- Carries the vise of a band saw, bar up to 250 kg and both head columns. 400 a year.
- Datum: table surface in the columns' plane; x along the vise, y towards the band, z up. All in mm.
- Pads under it: z -150, x -197 to -80 and 200 to 283; 13.5 holes at x -140 and 245, y ±53.
- Main column's socket and fixed jaw: 9 holes at x -169 and -125, dowels 10 at x -100, y ±54. A nipple below x -146 needs a spanner.
- Second column's foot: 9 holes at x 220 and 292, y ±54.
- Jaw slider: 43.9 neck, 70 wide lips 20 below the table, x -80 to -12, travel 205.
- Cylinder: face x 311, axis z -49; pilot 45 x 16, rod 30, four M10 64 apart; pulls 6.2 kN.
- Band: y 114, down to z -4.
- Chips inside must come out.
- End cover, shuts the chips' way out during work: 2 mm plate on the face x 283, 9 holes at y ±54, z -103 and -123.

Slide, columns and cylinder must stay in line while 6.2 kN pulls between cylinder and fixed jaw, so one grey iron casting carries them all. It is poured table down, so that slag rises away from the ways; table, slot and lips are then milled in one set-up.

- Lips 20 mm thick hold the slider down. The 44 mm slot runs 9 mm past the slider at each end, which keeps its square corners out of the 8.5 mm end radii.
- The side walls are about 15 mm thick at the bottom, but 23 mm at the feet, where the M12 threads enter.
- A shelf carries short stock to about 6 mm from the band. Its underside slopes, so it is 16 mm thick at the edge and deeper at the root.
- A 70 x 74 mm hole in the front wall lets a spanner onto the nipple. Chips are raked out through a 60 x 28 mm hole in the end.

The model, in FreeCAD:

```python
"""Bed."""

import math

import FreeCAD as App
import Part
from FreeCAD import Vector

PITCH = {8: 1.25, 10: 1.5, 12: 1.75}
DRILL_POINT = 0.3  # diameters
DRAFT = 1
POCKET_DRAFT = 1.5
FILLET = 4
STOCK = 3
BED_H = 150
BED_W = 134
BED_TOP = 20
NOSE_H = 93
BED_X0, BED_X1, BED_NOSE = -197, 283, 311
SHELF_X1, SHELF_OUT = 112, 41
MAIN_X = -146
SECOND_X = 240
JAW_X = -85
JAW_L = 73
VISE_STROKE = 205
SLOT_W = 44
SLOT_X0, SLOT_X1, LIP_HALF = JAW_X - 4, JAW_X + JAW_L + VISE_STROKE + 9, 36
NIPPLE_HOLE_D, ROD_HOLE_D, RAKE_HOLE = 50, 34, (-30, 30, -128, -100, 11)
HAND_HOLE = (-170, -100, -104, -30, 11)  # in the front wall, for a spanner on the lift hose
BED_BOLTS = [(x, y) for x in (-140, 245) for y in (-53, 53)]
TOOLING_HOLES = [(x, y) for x in (-110, 235) for y in (-25, 25)]  # they hold the bed on the mill
SOCKET_BOLTS = [(x, y) for x in (-23, 21) for y in (-54, 54)]
SOCKET_DOWELS = [(46, y) for y in (-54, 54)]
DOWEL_D = 10
DOWEL_DEPTH = 14
FOOT_PLATE_BOLTS = [(x, y) for x in (-20, 52) for y in (-54, 54)]
RAM_DROP = 49
TIE_PITCH = 64
GLAND_PILOT_D = 45
GLAND_PILOT_L = 16
CORE_COVER_SCREWS = [(y, z) for y in (-54, 54) for z in (-103, -123)]
X, Y, Z = Vector(1, 0, 0), Vector(0, 1, 0), Vector(0, 0, 1)


def holes(d, places, way, depth):
    return [Part.makeCylinder(d / 2, depth, Vector(*p), way) for p in places]


def outline(points, inset=0):
    """A closed wire through (u, v) or (u, v, corner radius); an anticlockwise one can be inset."""
    at = [Vector(p[0], p[1], 0) for p in points]
    stops = []
    for i, p in enumerate(points):
        back = (at[i - 1] - at[i]).normalize()
        on = (at[(i + 1) % len(at)] - at[i]).normalize()
        middle = (back + on).normalize()
        half = back.getAngle(on) / 2
        step = math.copysign(inset, on.cross(back).z)  # outwards at a hollow corner
        corner = at[i] + middle * (step / math.sin(half))
        radius = (p[2] if len(p) == 3 else 0) - step
        if radius > 0:
            reach = radius / math.tan(half)
            crown = corner + middle * (radius / math.sin(half) - radius)
            stops.append((corner + back * reach, crown, corner + on * reach))
        else:
            stops.append((corner,))
    edges = []
    for i, stop in enumerate(stops):
        edges.append(Part.LineSegment(stops[i - 1][-1], stop[0]).toShape())
        if len(stop) == 3:
            edges.append(Part.Arc(*stop).toShape())
    return Part.Wire(edges)


def rect(u0, u1, v0, v1, radius=0):
    return [(u0, v0, radius), (u1, v0, radius), (u1, v1, radius), (u0, v1, radius)]


def prism(points, axis, start, end):
    """An outline in (y, z), (x, z) or (x, y), extruded along "x", "y" or "z"."""
    turn, way = {
        "x": (App.Rotation(Vector(1, 1, 1), 120), X),
        "y": (App.Rotation(X, 90), Y),
        "z": (App.Rotation(), Z),
    }[axis]
    face = Part.Face(outline(points))
    face.Placement = App.Placement(way * start, turn)
    return face.extrude(way * (end - start))


def drilled(d, places, way, depth):
    """Blind holes that end in the drill's point."""
    drills = []
    for p in places:
        point = Part.makeCone(d / 2, 0, DRILL_POINT * d, Vector(*p) + way * depth, way)
        drills.append(Part.makeCylinder(d / 2, depth, Vector(*p), way).fuse(point))
    return drills


def tap_drill(d):
    return round(d - PITCH[d] + 0.001, 1)


def tapped(d, places, way, depth):
    """Blind threads, drilled three pitches deeper."""
    return holes(d, places, way, depth) + drilled(tap_drill(d), places, way, depth + round(3 * PITCH[d], 1))


def tapered(points, placement, length, draft=DRAFT):
    """An anticlockwise outline that narrows along the placement's z axis, as a pattern does from its parting."""
    end = outline(points, length * math.tan(math.radians(draft)))
    end.translate(Z * length)
    solid = Part.makeLoft([outline(points), end], True, True)
    return solid.transformed(placement.toMatrix())


TIES = [(i * TIE_PITCH / 2, j * TIE_PITCH / 2) for i in (-1, 1) for j in (-1, 1)]


def bed_casting():  # poured with the table down; a sling passes through the arch
    half, low, shelf = BED_W / 2, -BED_H - STOCK, BED_W / 2 + SHELF_OUT
    parting = App.Placement(Vector(0, 0, STOCK), App.Rotation(X, 180))
    hollow = [(BED_X0 + 18, 41, 12), (SLOT_X0 - 27, 41, 12), (SLOT_X0 - 15, 49, 12), (SLOT_X1 - 2, 49, 12), (SLOT_X1 + 10, 41, 12), (BED_X1 - 22, 41, 12)]

    part = tapered(rect(JAW_X, SHELF_X1, -shelf, 0, FILLET), parting, 50)  # carries the stock up to the band
    part = part.cut(prism([(shelf, -16), (half - SHELF_OUT, -52), (shelf, -52)], "x", JAW_X, SHELF_X1))
    part = part.fuse(tapered(rect(BED_X0, BED_NOSE + STOCK + 2, -half, half, FILLET), parting, STOCK - low)).removeSplitter()
    part = part.makeFillet(FILLET, [
        e for e in part.Edges
        if half - 1 < e.CenterOfMass.y < half - 0.1 and JAW_X - 1 < e.CenterOfMass.x < SHELF_X1 + 1
    ])
    part = part.cut(prism([(BED_X1 + STOCK + 1.2, -NOSE_H, FILLET), (BED_NOSE + 10, -NOSE_H), (BED_NOSE + 10, low), (BED_X1 + STOCK, low)], "y", -half, half))
    part = part.cut(prism([(183, low), (150, -125, 60), (-28, -125, 60), (-61, low)], "y", -half, half))
    part = part.cut(tapered([(x, -y, r) for x, y, r in hollow] + hollow[::-1], App.Placement(Z * low, App.Rotation()), BED_H - BED_TOP, POCKET_DRAFT))
    part = part.removeSplitter()
    ceiling = low + BED_H - BED_TOP
    part = part.makeFillet(FILLET, [e for e in part.Edges if all(abs(v.Z - ceiling) < 0.01 for v in e.Vertexes)])
    slot = rect(SLOT_X0 + STOCK, SLOT_X1 - STOCK, STOCK - SLOT_W / 2, SLOT_W / 2 - STOCK, 8)
    return part.cut(tapered(slot, App.Placement(Z * (-BED_TOP - STOCK), App.Rotation()), BED_TOP + 2 * STOCK, POCKET_DRAFT))


JAW_SLOT, JAW_LIPS = rect(SLOT_X0, SLOT_X1, -SLOT_W / 2, SLOT_W / 2, 8.5), rect(SLOT_X0 - 10, SLOT_X1 + 10, -LIP_HALF, LIP_HALF, 22)

part = bed_casting()
part = part.common(prism([(BED_X0, 0), (BED_NOSE, 0), (BED_NOSE, -NOSE_H), (BED_X1, -NOSE_H), (BED_X1, -BED_H), (BED_X0, -BED_H)], "y", -BED_W, BED_W))
part = part.cut(prism(JAW_SLOT, "z", -BED_TOP, 0))
part = part.cut(prism(JAW_LIPS, "z", -BED_H, -BED_TOP))
part = part.cut(holes(ROD_HOLE_D, [(BED_NOSE, 0, -RAM_DROP)], -X, 60))
part = part.cut(holes(GLAND_PILOT_D, [(BED_NOSE, 0, -RAM_DROP)], -X, GLAND_PILOT_L))  # locates the cylinder
part = part.cut(tapped(10, [(BED_NOSE, y, z - RAM_DROP) for y, z in TIES], -X, 22))
part = part.cut(holes(NIPPLE_HOLE_D, [(MAIN_X, 0, 0)], -Z, BED_TOP + STOCK + FILLET))  # for the lift's oil nipple
part = part.cut(holes(6.6, [(x, y, 0) for x, y in TOOLING_HOLES], -Z, BED_TOP + STOCK))
part = part.cut(tapped(8, [(MAIN_X + x, y, 0) for x, y in SOCKET_BOLTS] + [(SECOND_X + x, y, 0) for x, y in FOOT_PLATE_BOLTS], -Z, 18))
part = part.cut(drilled(DOWEL_D - 0.02, [(MAIN_X + x, y, 0) for x, y in SOCKET_DOWELS], -Z, DOWEL_DEPTH))
part = part.cut(tapped(12, [(x, y, -BED_H) for x, y in BED_BOLTS], Z, 26))
part = part.cut(tapped(8, [(BED_X1, y, z) for y, z in CORE_COVER_SCREWS], -X, 14))
part = part.cut(prism(rect(*RAKE_HOLE), "x", BED_X1 - 30, BED_X1))  # chips are raked out here
part = part.cut(prism(rect(*HAND_HOLE), "y", BED_W / 4, BED_W / 2))

result = part.removeSplitter()
Part.show(result)
```
